This part holds a servo with gearhead above a screwdriver chuck, in line with a bit guide lower down. Datum: spindle axis, z = 0 at the bearing's lower face, y rearward.

- Gearhead: 42 mm square, face at z = 34, pilot 30 mm, M4 screws at (16.25, -16.25) and (-16.25, 16.25). 0.5 kg, 2.2 N m peak.
- Bearing: 688 (8 x 16 x 5 mm), z = 0 to 5; takes 52 N upward in use.
- Coupling: 19 mm diameter, z = 11 to 31. Set screws at z = 14.5 and 27.5, reached from -x. It should be visible from the front.
- Bracket: face at y = 24, holes at x = ±10, z = 8 and 26 for M4 from behind. Two lips, 34 mm apart and 2 mm proud, also locate the bit guide.
- A sheet cover's face stands at y = 22, with an opening 45 mm wide.
- 300 a year.

Everything on the spindle's axis has to share one centre line, and that line must agree with the bit guide. I mill the mount from one block of 6061, 60 mm wide and 34 mm high.

From above, a 30 mm bore 24 mm deep centres the gearhead and houses the coupling with 5.5 mm all round. From below, a 15.99 mm seat grips the bearing. Between them is a 5 mm web with a 13 mm hole, which takes the upward push.

The body stops at y = 18, 4 mm short of the cover. Only a neck passes through the opening. It is 33.92 mm wide, so it has 0.08 mm of play between the lips that also place the bit guide. Four M4 threads hold it.

Two 4.5 mm holes in the left side lead a key to the set screws. A 27 x 13 mm window in front shows the coupling.

CAD program (build123d, mm):

```python
"""Driver mount."""

from functools import cache
from math import radians, tan
from build123d import *

def grid(wide, long, u=0, v=0):
    """The four corners of a hole pattern about (u, v)."""
    return [(u + a * wide / 2, v + b * long / 2) for b in (-1, 1) for a in (-1, 1)]


SIDES = (-1, 1)
PITCH = {3: 0.5, 4: 0.7, 5: 0.8, 6: 1, 8: 1.25}
CLEAR = {3: 3.4, 4: 4.5, 5: 5.5, 8: 9}
LEAD_IN = 0.4
RING_GRIP = 0.01
GUIDES = {  # profile guides: rail width, height, screw, counterbore depth; block width, length, height, screw, holes
    "HG20": (20, 17.5, 5, 8.5, 44, 77, 30, 5, grid(32, 36)),
    "HG15": (15, 15, 4, 5.5, 34, 61, 28, 4, grid(26, 26)),
    "EG15": (15, 12.5, 4, 5.5, 34, 40, 24, 4, [(-13, 0), (13, 0)]),
    "MGN12": (12, 8, 3, 4.5, 27, 45, 13, 3, grid(20, 20)),
}
BIT_Y = 450
HUB_SCREW = 3.5
LIFT_Y = 507
CARRIER_T = 10
CARRIER_Y = LIFT_Y - CARRIER_T
NOSE_Y = CARRIER_Y - GUIDES["MGN12"][6]
NOSE_T = 10
NOSE_W = 34
NOSE_PLAY = 0.08
MOUNT_W, MOUNT_H, MOUNT_FRONT, MOUNT_HOLES = 60, (-2, 32), 28, grid(20, 18, 0, 15)
MOUNT_WINDOW = (27, 13, 22.5)  # width, height, middle above the mount's foot
SERVO_PILOT = 30
SERVO_HOLES = [(16.25, -16.25), (-16.25, 16.25)]
COUPLING_H, COUPLING_L = 9, 20
SET_HS = (COUPLING_H + HUB_SCREW, COUPLING_H + COUPLING_L - HUB_SCREW)


def top(z, points):
    return [Pos(x, y, z) for x, y in points]


def under(z, points):
    return [Pos(x, y, z) * Rot(180, 0, 0) for x, y in points]


def front(y, points):
    return [Pos(x, y, z) * Rot(90, 0, 0) for x, z in points]


def back(y, points):
    return [Pos(x, y, z) * Rot(-90, 0, 0) for x, z in points]


def left(x, points):
    return [Pos(x, y, z) * Rot(0, -90, 0) for y, z in points]


def shift(points, u, v):
    return [(a + u, b + v) for a, b in points]


def sunk(spots, depth):
    return [spot * Pos(0, 0, -depth) for spot in spots]


DOWN = (Align.CENTER, Align.CENTER, Align.MAX)
CUT = Mode.SUBTRACT


def drill(spots, d, depth, point=False):
    with Locations(*spots):
        Cylinder(d / 2, depth, align=DOWN, mode=CUT)
    if point:
        with Locations(*sunk(spots, depth)):
            Cone(0, d / 2, d / 2 / tan(radians(59)), align=DOWN, mode=CUT)


def tap(spots, m, depth, blind=False):
    drill(spots, m, depth)
    if blind:
        drill(spots, round(m - PITCH[m] + 0.01, 1), depth + 2.5 * PITCH[m], point=True)


def bevel(spots, d, width=LEAD_IN):
    with Locations(*spots):
        Cone(d / 2, d / 2 + width, width, align=DOWN, mode=CUT)


def seat(spots, d, depth):
    """A reamed or bored fit with its lead-in."""
    drill(spots, d, depth)
    bevel(spots, d)


def block(x0, x1, y0, y1, z0, z1, mode=Mode.ADD):
    with Locations((min(x0, x1), min(y0, y1), min(z0, z1))):
        Box(abs(x1 - x0), abs(y1 - y0), abs(z1 - z0), align=Align.MIN, mode=mode)


def outline(plane, corners, radius=0):
    with BuildSketch(plane) as sketch:
        Polygon(*corners, align=None)
        if radius:
            fillet(sketch.vertices(), radius)
    return sketch.sketch


def across(axis, start):
    """The sketch plane square to an axis: (y, z) for x, (x, z) for y, (x, y) for z."""
    return {"x": Plane.YZ.offset(start), "y": Plane.XZ.offset(-start), "z": Plane.XY.offset(start)}[axis]


ALONG = {"x": (1, 0, 0), "y": (0, 1, 0), "z": (0, 0, 1)}


def prism(axis, start, end, corners, radius=0, mode=Mode.ADD):
    extrude(outline(across(axis, start), corners, radius), end - start, dir=ALONG[axis], mode=mode)


def window(spots, wide, long, radius, depth):
    for spot in spots:
        with BuildSketch(Plane(spot)) as sketch:
            if 2 * radius < min(wide, long):
                RectangleRounded(wide, long, radius)
            else:
                SlotOverall(max(wide, long), 2 * radius, rotation=90 * (long > wide))
        extrude(sketch.sketch, -depth, mode=CUT)


NOSE_REACH, NECK = NOSE_Y - NOSE_T - BIT_Y, (NOSE_W - NOSE_PLAY) / 2


@cache
def make_driver_mount():
    height, half, rear = MOUNT_H[1] - MOUNT_H[0], MOUNT_W / 2, NOSE_REACH - 6
    with BuildPart() as part:
        prism("z", 0, height, [(-half, -MOUNT_FRONT), (half, -MOUNT_FRONT), (half, rear), (-half, rear)], 2)
        block(-NECK, NECK, rear, NOSE_REACH, 0, height)
        fillet([part.edges().filter_by(Axis.Z).sort_by_distance((s * NECK, rear, 0))[0] for s in SIDES], 3.3)
        drill(left(-half, [(0, h - MOUNT_H[0]) for h in SET_HS]), CLEAR[4], half)  # the way to the coupling's set screws
        seat(top(height, [(0, 0)]), SERVO_PILOT, height - 10)
        drill(under(0, [(0, 0)]), 13, height)
        seat(under(0, [(0, 0)]), 16 - RING_GRIP, 5)  # 688 bearing
        window(front(-MOUNT_FRONT, [(0, MOUNT_WINDOW[2])]), *MOUNT_WINDOW[:2], MOUNT_WINDOW[1] / 2, MOUNT_FRONT)
        tap(top(height, SERVO_HOLES), 4, 6, blind=True)
        tap(back(NOSE_REACH, shift(MOUNT_HOLES, 0, -MOUNT_H[0])), 4, 8, blind=True)
    return part.part


result = make_driver_mount()
```
